This is the outer shell of a toy pickup, 100,000 a year. Datum: midway between the axles at axle height; x forward, y to each side, z up.

- Wheels 60 mm across turn at x ±65, from y 50 outward.
- The chassis offers screw seats at (−34.3, ±34.7), z 20.6, and (−6, ±18), z 34.8, for 2.6 mm tapping screws from below.
- It can also bear load on its deck at z 11.6, and on its battery bay's roof at z 31.5, whose end walls lie near x −28 and 3.
- A separate cab, 74 × 64 mm at its foot, sits at z 50.5 from x −40 to 34. Two 2.3 mm screws hold it from below at x −24 and 1, y 0.
- Two upright stays, at y 32.8 to 35 and up to z 40.8, pass through the rear wall.
- The cab may pass down 110 N, shared by its two screw points. Children also lean on bonnet and load bed.
- Overall length limit: 200 mm. It should look like an off-road truck, in bright yellow.

A shell this large is stiff only where something stands under it, so the load paths come first and the styling hangs on them.

Under each cab screw a well, 7.4 mm outside and 5.2 mm inside, runs down to the battery bay's roof. It lets the screw in from below and carries 55 N on 21.8 mm², or 2.5 MPa. Four cross-shaped ribs at x ±68 stand on the deck, beneath bonnet and load bed, so a hand's push goes to the chassis near the axles.

The rest is a 1.5 mm skin in yellow ABS, moulded in one piece. It parts along sills and wheel arches, and all its sides lean for the mould. The rim rises to z 31 or more over the wheels, whose tops are at z 30. The stays' slots are open at the bottom edge, so the body drops straight on.

Grille bars, bonnet louvres and bed ribs all lie in the direction of draw and need no slides.

The part in build123d (millimetres):

```python
"""Body."""

import functools
import math
from build123d import *

TRACK = 126
WHEEL_Y = TRACK / 2
WALL, DRAFT, RIB_DRAFT, PIN_DRAFT, SHUT_DRAFT = 1.4, 1, 0.6, 0.55, 3.5  # the last where the halves of a mould shut on each other
CLEAR = 2.5
HEAD_ROOM = 4.8
BIG_PILOT = 2.15
BIG_BOSS_D = 5.4
LID_TOP = 10
PLATE = 1.6
DECK = LID_TOP
DECK_TOP = DECK + PLATE
BAY_TOP = 30.1
TOWER, TOWER_SEAT = (-34.3, 34.7), 19
BAY_SCREW, BAY_SEAT = (-6, 18), 33.2
BODY_PLAN = [(98.5, 14, 40), (92, 39, 12), (60, 42.8, 100), (-27, 44.4, 40), (-47, 48.4, 28), (-76, 43.8, 100), (-94.7, 42, 10)]
BODY_WALL, SILL, SHOULDER_R, BODY_DRAFT = 1.5, 10, 7, 1
BODY_RIM = [(125, 20), (87, 20), (81, 31), (40, 31), (31, SILL), (-31.5, SILL), (-40, 35), (-84, 35), (-89, 27), (-125, 27)]
BODY_CROWN = [(105, 38), (0, 48.3), (-105, 49.5)]
PLINTH, PLINTH_TOP = (-41, 35, 33, 9), 50.5  # from, to, half width, corner
BED, BED_FLOOR, BED_RIBS = (-86, -49, 28, 4), 42, 5
BODY_RESTS, BODY_REST = [(68, 20), (-68, 20)], (5, 0.9)
GRILLE_BARS, GRILLE_PITCH, GRILLE_TOP, HEADLAMP = 7, 4, 31, (91.4, 24.5, 9)
SCOOP, SCOOP_TOP, SCOOP_SLATS = [(84, 9, 4), (44, 17, 4)], 47.5, 4
CAB_SCREWS = [(-24, 0), (1, 0)]
TAIL_X = -99.1
ARM_Y = (32.8, 43.8)
STAY = (ARM_Y[0], 35)
STAY_TOP = 40.8


def outline(points):
    """A polygon; a third number rounds its corner."""
    with BuildSketch() as sketch:
        Polygon(*[p[:2] for p in points], align=None)
        for x, y, radius in (p for p in points if len(p) == 3):
            fillet(sketch.vertices().sort_by_distance((x, y, 0))[0], radius)
    return sketch.sketch


def symmetric(half):
    return outline([*half, *[(p[0], -p[1], *p[2:]) for p in reversed(half)]])


def both(*points):
    """Each point, on the left and on the right."""
    return [(x, side * y) for x, y in points for side in (1, -1)]


def slab(x0, x1, y0, y1, radius=0, twice=False):
    """A rectangle between its edges; twice: on both sides of the car."""
    centre, size = ((x0 + x1) / 2, (y0 + y1) / 2), (abs(x1 - x0), abs(y1 - y0))
    with BuildSketch() as sketch:
        with Locations(*(both(centre) if twice else [centre])):
            RectangleRounded(*size, radius) if radius else Rectangle(*size)
    return sketch.sketch


def discs(points, d):
    with BuildSketch() as sketch:
        with Locations(*points):
            Circle(d / 2)
    return sketch.sketch


def grown(shape, by):
    if not by:
        return shape
    with BuildSketch() as sketch:
        for face in shape.faces():
            add(Face(face.outer_wire().offset_2d(by, kind=Kind.INTERSECTION)))
    return sketch.sketch


def pull(sketch, z0, z1, draft=DRAFT, mode=Mode.ADD):
    """Extrudes a sketch from z0 to z1, narrowing by the draft."""
    solid = extrude(sketch, abs(z1 - z0), taper=draft, mode=Mode.PRIVATE)
    add(Pos(0, 0, z0) * (solid if z1 > z0 else solid.mirror(Plane.XY)), mode=mode)


def rib(sketch, root, tip, mode=Mode.ADD):
    """A rib or boss that has the sketch's size at its tip."""
    pull(grown(sketch, abs(tip - root) * math.tan(math.radians(RIB_DRAFT))), root, tip, RIB_DRAFT, mode)


def cut(sketch, z0, z1, draft=0):
    pull(sketch, z0, z1, draft, Mode.SUBTRACT)


def pilot(points, d, mouth, floor):
    """Cored holes in which tapping screws cut their thread."""
    cut(discs(points, d), mouth, floor, PIN_DRAFT)


def across(profile, y0, y1, mode=Mode.ADD, twice=False):
    """Extrudes a side view (x, z) from y0 to y1; twice: on both sides of the car."""
    for start in (y1, -y0) if twice else (y1,):
        extrude(Plane.XZ.offset(-start) * profile, y1 - y0, dir=(0, -1, 0), mode=mode)


def run(profile, plan, z0, z1, draft=DRAFT):
    """A side view run across the car, and trimmed to a drafted plan."""
    with BuildPart() as solid:
        across(profile, -WHEEL_Y, WHEEL_Y)
        pull(plan, z0, z1, draft, Mode.INTERSECT)
    return solid.part


def pad_plan(size, t=0):
    x0, x1, half, radius = size
    return slab(x0 + t, x1 - t, t - half, half - t, radius - t)


@functools.cache
def body_form(t=0):
    """The body's outside before its wheel arches are cut, or with t what lies so far inside it."""
    with BuildSketch() as side:
        with BuildLine():
            crown = ThreePointArc(*[(x, z - t) for x, z in BODY_CROWN])
            Polyline(crown @ 1, (BODY_CROWN[2][0], 0), (BODY_CROWN[0][0], 0), crown @ 0)
        make_face()
    with BuildPart() as form:
        add(run(side.sketch, grown(symmetric(BODY_PLAN), -t), SILL - 1, 60, BODY_DRAFT))
        fillet(form.faces().sort_by(Axis.Z)[-1].edges(), SHOULDER_R - t)
        rib(pad_plan(PLINTH, t), 38, PLINTH_TOP - t)
        pull(grown(symmetric(SCOOP), -t), 38, SCOOP_TOP - t, 8)
        cut(pad_plan(BED, -t), 52, BED_FLOOR - t, 4)
        level = lambda z: form.faces().filter_by(Plane.XY).filter_by_position(Axis.Z, z - 0.01, z + 0.01).edges()
        if not t:
            fillet(level(BED_FLOOR), BODY_WALL / 2)
        if t == BODY_WALL:  # under the rim of the bed, the plinth and the scoop
            fillet(form.edges(Select.NEW).filter_by(lambda edge: edge.center().Z > BED_FLOOR), BODY_WALL / 2)
            fillet(level(SCOOP_TOP - t), BODY_WALL / 2)
            fillet(level(PLINTH_TOP - t), BODY_WALL / 2)
    return form.part


def under_rim():
    return outline([*BODY_RIM, (BODY_RIM[-1][0], -20), (BODY_RIM[0][0], -20)])


def stay_slots():
    """The tail frame's stays pass through the body's rear wall"""
    with BuildPart() as slots:
        pull(slab(TAIL_X, TAIL_X + 10, STAY[0] - 1.3, STAY[1] + 1.3, twice=True), BODY_RIM[-1][1] - 1, STAY_TOP + 0.5, SHUT_DRAFT)
    return slots.part


with BuildPart() as posts:
    rib(discs(both(TOWER), BIG_BOSS_D), 52, TOWER_SEAT + PLATE)
    rib(discs(both(BAY_SCREW), BIG_BOSS_D), 52, BAY_SEAT + PLATE)
    rib(discs(CAB_SCREWS, HEAD_ROOM + 2.6), 52, BAY_TOP + WALL)  # the wells of the cab's screws stand on the battery bay
    with BuildSketch(mode=Mode.PRIVATE) as rests:  # carry a hand's push on the bonnet or the bed straight to the axles
        with Locations(*both(*BODY_RESTS)):
            Rectangle(*BODY_REST)
            Rectangle(*BODY_REST, rotation=90)
    rib(rests.sketch, 52, DECK_TOP)
    add(body_form(BODY_WALL / 2), mode=Mode.INTERSECT)
with BuildPart() as body:
    add(body_form())
    with BuildSketch(mode=Mode.PRIVATE) as bars:  # grille and headlamps
        with Locations((BODY_PLAN[0][0] - 1, 0)), GridLocations(0, GRILLE_PITCH, 1, GRILLE_BARS):
            SlotOverall(3, 2)
    pull(bars.sketch, BODY_RIM[0][1], GRILLE_TOP)
    pull(discs(both(HEADLAMP[:2]), HEADLAMP[2]), BODY_RIM[0][1], GRILLE_TOP)
    add(body_form(BODY_WALL), mode=Mode.SUBTRACT)
    across(under_rim(), -WHEEL_Y, WHEEL_Y, Mode.SUBTRACT)
    add(stay_slots(), mode=Mode.SUBTRACT)
    add(posts.part)
    pilot(both(TOWER), BIG_PILOT, TOWER_SEAT + PLATE, TOWER_SEAT + 21)
    pilot(both(BAY_SCREW), BIG_PILOT, BAY_SEAT + PLATE, PLINTH_TOP - BODY_WALL - 0.3)
    cut(discs(CAB_SCREWS, HEAD_ROOM + 0.4), BAY_TOP + WALL, PLINTH_TOP - BODY_WALL, RIB_DRAFT)
    cut(discs(CAB_SCREWS, CLEAR), PLINTH_TOP - BODY_WALL, PLINTH_TOP)
    with BuildSketch(mode=Mode.PRIVATE) as slats:  # ribs in the load bed and on the bonnet scoop
        with Locations(((BED[0] + BED[1]) / 2, 0)), GridLocations(0, 10, 1, BED_RIBS):
            SlotOverall(BED[1] - BED[0] - 8, 2)
    pull(slats.sketch, BED_FLOOR, BED_FLOOR + 0.8, 10)
    with BuildSketch(mode=Mode.PRIVATE) as louvres:
        with Locations((62, 0)), GridLocations(6, 0, SCOOP_SLATS, 1):
            SlotOverall(15, 2, rotation=90)
    pull(louvres.sketch, SCOOP_TOP, SCOOP_TOP + 0.8, 10)

result = body.part
```
